The thumb slides this button 7 mm to lock or free a pruner, often in wet gloves, with up to 15 N. Datum: the button's own axis and its underside.

It is riveted for good on a steel pin. The pin's 3.5 mm shoulder bears on the underside, its 2.4 mm tail passes through, and the tail is spun into a dome 4.5 mm wide and 0.7 high whose base lies at height 1.5. The thumb should not ride on that dome. A spring washer of 10.5 mm presses up on the underside with about 12 N, and its ends need a flat face.

Two neighbours limit the width. At one end of travel a 15 mm washer under the pivot nut is centred 14 mm away; at the other, a 7 mm screw head is centred 9.7 mm away. Outdoor use. 100,000 a year.

The screw head leaves a radius of 6.2 mm, so I make the button 11 mm across. That clears it by 0.7 mm, clears the nut's washer by 1 mm, and still covers the spring washer.

It is cold-headed in C10C and blackened. Steel lets the tail be riveted hard against the pin's shoulder without the joint creeping loose, as plastic would.

The underside is flat for the spring washer. Above a 1.3 mm thick flange stands a boss 8.5 mm wide, up to a height of 2.7 mm. Its top is dished, 6.5 mm wide, down to a 1.5 mm floor. The dish does two jobs: its rim gives the thumb an edge to push against, and the rivet's dome sits inside it, half a millimetre below the rim. The 2.5 mm bore is an easy fit on the tail. Outer edges are rounded for the skin.

CAD program (FreeCAD, mm):

```python
"""Button. Its top is dished, so that the thumb has a rim to push on."""

import FreeCAD as App
import Part
from FreeCAD import Vector

BUTTON_D = 11
BUTTON_BOSS = 8.5
BUTTON_DISH = 6.5
BUTTON_RIM = 1.3
BUTTON_FLOOR = 1.5
BUTTON_H = 2.7
BUTTON_BORE = 2.5
BUTTON = [(0, 0), (BUTTON_D / 2, 0, 0.2), (BUTTON_D / 2, BUTTON_RIM, 0.6), (BUTTON_BOSS / 2 + 0.2, BUTTON_RIM, 0.4),
          (BUTTON_BOSS / 2, BUTTON_H, 0.3), (BUTTON_DISH / 2, BUTTON_H, 0.3), (BUTTON_DISH / 2 - 0.4, BUTTON_FLOOR, 0.3),
          (0, BUTTON_FLOOR)]


profile = Part.makePolygon([Vector(c[0], 0, c[1]) for c in BUTTON + BUTTON[:1]])
button = Part.Face(profile).revolve(Vector(0, 0, 0), Vector(0, 0, 1), 360)

for r, z, fillet in BUTTON[1:-1]:
    edges = [
        e for e in button.Edges
        if not e.Degenerated and isinstance(e.Curve, Part.Circle)
        and abs(e.Curve.Radius - r) < 1e-3 and abs(e.Curve.Center.z - z) < 1e-3
    ]
    button = button.makeFillet(fillet, edges)

result = button.cut(Part.makeCylinder(BUTTON_BORE / 2, BUTTON_H + 2, Vector(0, 0, -1)))
Part.show(result)
```
